Tape reels on a feeder cart stand in a row between thin dividers, which are threaded with plastic spacers on three cross rods. Please design the rod, the same for all three. It spans 630 mm between the inner faces of two 3 mm steel side plates and helps to hold them together. The spacers are 20 mm outside and can be bored up to 16 mm. The reels lie on them over the middle 480 mm. They weigh 20 kg in all; small reels put most of that on one rod, so allow the full 200 N. Sag should stay below 3 mm. The rearmost rod also anchors the cart's handle: at each end an M6 bolt comes through the handle's foot and the plate, with 15 mm left for the rod. Static from the dividers must drain through the rod into the plates, which are painted but left bare where the rods bear on them. Use is indoors. With 150 carts a year, we need 450.

Sag sets the diameter. With 200 N over the middle 480 mm and the ends taken as free to tilt, a solid 14 mm rod sags about 2.2 mm. A 12 mm rod would sag about 4 mm. Stress is modest: 19.5 N m at mid-span gives about 72 MPa. At 14 mm the spacers also keep a wall of almost 3 mm.

I use 304 stainless bar in its stock diameter, so it only has to be sawn to 630 mm, drilled and tapped. It needs no coating, and its bare ends pass static straight to the side plates.

Each end has an M6 thread 17 mm deep. That takes the 15 mm of the handle's bolt with 2 mm to spare, and a shorter screw through the plate on the other rods. The sawn ends butt against the plates and set their distance.

CAD program (CadQuery, mm):

```python
"""Stack rod."""

import cadquery as cq

THREAD = {3: 0.5, 4: 0.7, 5: 0.8, 6: 1, 8: 1.25, 10: 1.5}
CORE = {3: 2.5, 4: 3.3, 5: 4.2, 6: 5, 8: 6.8, 10: 8.5}
BAY = 315  # half the width between the side plates
STACK_D = 14


def tap(body, face, m, depth):
    """Blind threads, drilled three pitches deeper."""
    return (
        body.faces(face)
        .workplane()
        .cboreHole(CORE[m], m, depth, depth + 3 * THREAD[m])
    )


d = STACK_D
length = 2 * BAY
m = 6

rod = cq.Workplane("XY").circle(d / 2).extrude(length)
rod = tap(rod, "<Z", m, 3 * m - 1)
rod = tap(rod, ">Z", m, 3 * m - 1)

result = rod
```
